Bottom rear member of a glazed machine hood. It ties two corner posts together, anchors the hood to a steel table and gives the rear doors something to close on.

From the middle of the member, x along it:
- Posts: 30 mm square, inner faces at x = ±370, with a lengthwise slot. An M8 button-head screw sits in the slot, its axis 15 mm above the table; a key reaches it through the post.
- Table: 8 mm steel with M5 threads at x = ±250, under the posts' centreline.
- Doors close above it, lower edge 33 mm over the table.
- Two magnetic catches on the inner face at x = ±72, each on two M5 at 26 mm. Their place may shift from one customer to the next.

The hood weighs about 30 kg and stands on its posts; this piece keeps it from sliding. We fit one per hood, 60 hoods a year.

Catches that move with the customer call for a slot rather than drilled threads. I saw the sill from standard 30 × 30 slot profile in 6063, the same size as the posts, so the faces are flush and the doors have 3 mm of air above it.

It is 740 mm long, a plain square cut between the posts. The profile's core hole is 6.8 mm, the tapping size for M8, and lies 15 mm up, in line with the posts' screws. Each end is tapped 18 mm deep, and no brackets are needed.

To anchor it, two 5.5 mm holes go down through the profile at x = ±250. At the top I open the slot's lips to 10 mm, so that an M5 cap head drops through and seats on the slot's floor, 21 mm above the table. An M5 × 30 then reaches right through the table's thread, and no head stands in the way of the doors. Sawing, tapping and drilling are all the work in it.

CAD program (CadQuery, mm):

```python
"""Rear sill. z runs along it from the middle (x in the text above) and y points up; the origin is on the core hole's axis, 15 above the table."""

import cadquery as cq

TAP_DRILL = {3: 2.5, 4: 3.3, 5: 4.2, 6: 5, 8: 6.8, 16: 14}
CLEAR = {3: 3.4, 4: 4.5, 5: 5.5, 6: 6.6, 8: 9}  # ISO 273, medium
COUNTERBORE = {3: 6.5, 4: 8.2, 5: 10, 6: 11, 8: 15}
WIDTH = 800
PROFILE, SLOT, SLOT_LIP, SLOT_DEEP = 30, 8.2, 2.2, 9  # 30 x 30 profile, slot 8
HOOD_RAIL_L = WIDTH - 2 * PROFILE
REAR_SILL_SCREWS = (-250, 250)


def mirrored(half):
    """A whole outline from its right half."""
    return half + [(-u, v) for u, v in reversed(half)]


def hood_profile(length):
    face = PROFILE / 2
    slot = (
        cq.Workplane("XY", origin=(0, 0, -length / 2))
        .polyline(mirrored([(SLOT / 2, face), (SLOT / 2, face - SLOT_LIP), (8.2, face - SLOT_LIP), (8.2, face - 5.1), (4.3, face - SLOT_DEEP)]))
        .close()
        .extrude(length)
    )
    profile = cq.Workplane("XY").box(PROFILE, PROFILE, length).edges("|Z").fillet(2)
    for i in range(4):
        profile = profile.cut(slot.rotate((0, 0, 0), (0, 0, 1), 90 * i))
    return profile.faces(">Z").workplane(origin=(0, 0, 0)).hole(TAP_DRILL[8])


length = HOOD_RAIL_L
screws = REAR_SILL_SCREWS

rail = hood_profile(length)
for end in (">Z", "<Z"):
    rail = rail.faces(end).workplane(origin=(0, 0, 0)).hole(8, 18)
rail = (
    rail.copyWorkplane(cq.Workplane("ZX", origin=(0, PROFILE / 2, 0)))
    .pushPoints([(z, 0) for z in screws])
    .cboreHole(CLEAR[5], COUNTERBORE[5], SLOT_LIP)
)

result = rail
```
